Each drive wheel of a robot vacuum cleaner has a greased gearbox that also swings as its suspension arm. This part closes it. Datum: the axle's axis on the case's rim; x along the arm, h outward.

- Case outline: half width 17.4 mm to x = 36, tapering to a nose of radius 13.8 about x = 54. Screw bosses at (9, ±15.6) and (65.8, 0).
- Axle bush 8 by 4 mm, from h = −0.2; the axle ends at 3.6.
- Two 2 mm gear pins: at x = 18, ending at h = 2.6, with gears up to −0.6; at x = 36, ending at −0.4, gears up to −4.6.
- Two 4 mm arm pins at (58, ±19.5).
- Loads: 55 N on the bush, 24 N on the pin at x = 18, 5 N on the upper arm pin.
- A wall stands at h = 5.6; at the lower arm pin, at 2.1.
- A leg of the robot's body stands on the cover's upper edge over the axle, from x = −6 to 5.7 and h = −0.4 to 1.8. It shares the body's weight with a second leg on the case.
- Hair and dust outside.
- 200,000 a year, for both sides of the robot.

Closing the box and holding the far ends of the axle and the pins are one job here, so a single ABS moulding does both. A flat plate of 1.8 mm follows the case's outline and is held by three 2.2 mm screws.

The bush sits in a 7.92 mm bore inside an 11.6 mm boss. The boss is closed at its outer end, at h = 5, so that hair cannot reach the axle and grease stays in. The axle ends 0.2 mm short of the bush's end and has a 0.4 mm chamfer, so 3.4 mm of it bears. At 55 N it presses its bush with 55 / (5 × 3.4) = 3.2 MPa.

The gear pins end in blind seats of 2.05 mm, which shut them in without clips. The seat at x = 36 stands on a post that reaches inward to the gears; the one at x = 18 needs a small bump outside.

Two ears carry the arm pins. Each is thickened inward to 4 mm for a longer grip, as the neighbour outside the lower pin leaves only 0.3 mm. The plate is symmetric about the arm, so one mould serves left and right.

CAD program (build123d, mm):

```python
"""Wheel cover. z points outward from the case's far face; the case's rim, h = 0, is at z = 15."""

from math import asin, cos, degrees, radians, sin, tan
from build123d import *

THIN = 1.8
DRAFT = 0.6  # degrees on hidden faces
PLAY = 0.2  # between moulded pieces
GRIP = 0.08
SMALL_CLEAR = 2.5
SMALL_BOSS = 4.6
MODULE = 0.6
PINION = 12
GEAR = 48
STAGE = MODULE * (PINION + GEAR) / 2
ARM_LONG = 3 * STAGE
GEAR_Z, GEAR_W, GEAR_STEP = 2.8, 3.2, 4  # first wheel, face width and step between stages
CASE_H, CASE_R, CASE_NOSE_R = 15, 17.4, 13.8
CASE_SCREWS = ((STAGE / 2, 15.6), (STAGE / 2, -15.6), (ARM_LONG + 11.8, 0))
FORK_X = ARM_LONG + 4
FORK_Y = 19.5
FORK_R = 4.5
FORK_W = 4
PIVOT = (4, 32)
GEAR_PIN = (2, 16)
IDLERS = ((2 * STAGE, GEAR_Z, -1.4), (STAGE, GEAR_Z + GEAR_STEP, 1.6))  # each cluster gear's place and height, and the floor of its pin's other seat, in the case
AXLE_BUSH = (8, 4)
ADD, CUT = Mode.ADD, Mode.SUBTRACT


def slope(angle):
    return tan(radians(angle))


def tight(d):
    """The hole in plastic that grips a steel pin or shaft."""
    return round(d - min(GRIP, 0.014 * d), 2)


def polar(radius, angle, centre=(0, 0)):
    return centre[0] + radius * cos(radians(angle)), centre[1] + radius * sin(radians(angle))


def put(solid, mode=ADD, pair=False):
    add([solid, solid.mirror(Plane.YZ)] if pair else solid, mode=mode)


def post(d, root, tip, draft=DRAFT, mode=ADD):
    """A round post along z, d across at its tip and wider at its root."""
    plane, high = Plane((0, 0, root), (1, 0, 0), (0, 0, tip - root)), abs(tip - root)
    put(Solid.make_cone(d / 2 + high * slope(draft), d / 2, high, plane) if draft else Solid.make_cylinder(d / 2, high, plane), mode)


def hole(d, mouth, floor, draft=0):
    post(d, mouth, floor, draft, CUT)


def pad(root, tip, draft=DRAFT, mode=ADD, pair=False, sketch=None):
    """Extrudes a sketch from z = root to z = tip; it narrows on the way."""
    solid = extrude(sketch, amount=abs(tip - root), taper=draft, mode=Mode.PRIVATE)
    put((solid if tip > root else solid.mirror(Plane.XY)).translate((0, 0, root)), mode, pair)


def outline(*points):
    """A polygon; a third number on a point rounds that corner."""
    with BuildSketch(mode=Mode.PRIVATE) as shape:
        Polygon(*(p[:2] for p in points), align=None)
        for u, v, r in (p for p in points if len(p) == 3):
            fillet(shape.vertices().sort_by_distance((u, v, 0))[0], r)
    return shape.sketch


def turned(*points, mode=ADD):
    """Revolves an outline of (radius, z) about z."""
    put(revolve(Plane.XZ * outline(*points), Axis.Z, mode=Mode.PRIVATE), mode)


def seat(d, mouth, floor, lead=0.3, land=None):
    """A bore with a lead-in chamfer; with a land, only so much of it grips, and the rest has draft."""
    way = 1 if floor > mouth else -1
    flare = (abs(floor - mouth) - land) * slope(1.5) if land else 0
    knee = [(d / 2, floor - way * land)] if land else []
    turned((0, mouth), (d / 2 + flare + lead, mouth), (d / 2 + flare, mouth + way * lead), *knee, (d / 2, floor), (0, floor), mode=CUT)


def arm_plan(inset=0):
    big, small, lean = CASE_R - inset, CASE_NOSE_R - inset, degrees(asin((CASE_R - CASE_NOSE_R) / STAGE))
    knee, nose = polar(big, 90 - lean, (2 * STAGE, 0)), polar(small, 90 - lean, (ARM_LONG, 0))
    with BuildSketch(mode=Mode.PRIVATE) as plan:
        with BuildLine():
            low = lambda p: (p[0], -p[1])
            Line((0, -big), (2 * STAGE, -big))
            RadiusArc((2 * STAGE, -big), low(knee), -big)
            Line(low(knee), low(nose))
            ThreePointArc(low(nose), (ARM_LONG + small, 0), nose)
            Line(nose, knee)
            RadiusArc(knee, (2 * STAGE, big), -big)
            Line((2 * STAGE, big), (0, big))
            ThreePointArc((0, big), (-big, 0), (0, -big))
        make_face()
    return plan.sketch


def fork_plan():
    with BuildSketch(mode=Mode.PRIVATE) as plan, Locations((FORK_X, 0)):
        SlotCenterToCenter(2 * FORK_Y, 2 * FORK_R, 90)
    return plan.sketch


(outer, long), top = AXLE_BUSH, CASE_H + THIN
with BuildPart() as cover:
    pad(CASE_H, top, 0, sketch=arm_plan())
    pad(CASE_H, top, 0, sketch=fork_plan())
    post(outer + 3.6, CASE_H - PLAY, CASE_H + long + 1)
    seat(outer - GRIP, CASE_H - PLAY, CASE_H - PLAY + long)
    for x, z, floor in IDLERS:
        with Locations((x, 0)):
            post(5, top, z + GEAR_STEP + GEAR_W + 0.6)
            if floor > 0:
                post(5, top, floor + GEAR_PIN[1] + 1.4)
            seat(GEAR_PIN[0] + 0.05, z + GEAR_STEP + GEAR_W + 0.6, floor + GEAR_PIN[1] + PLAY)
    with Locations(*CASE_SCREWS):
        post(SMALL_BOSS + 0.6, CASE_H, top, 0)
        hole(SMALL_CLEAR, CASE_H, top)
    with Locations((FORK_X, FORK_Y), (FORK_X, -FORK_Y)):
        post(2 * FORK_R - 0.4, CASE_H, top - FORK_W, 0)
        seat(tight(PIVOT[0]), top, top - FORK_W)

result = cover.part
```
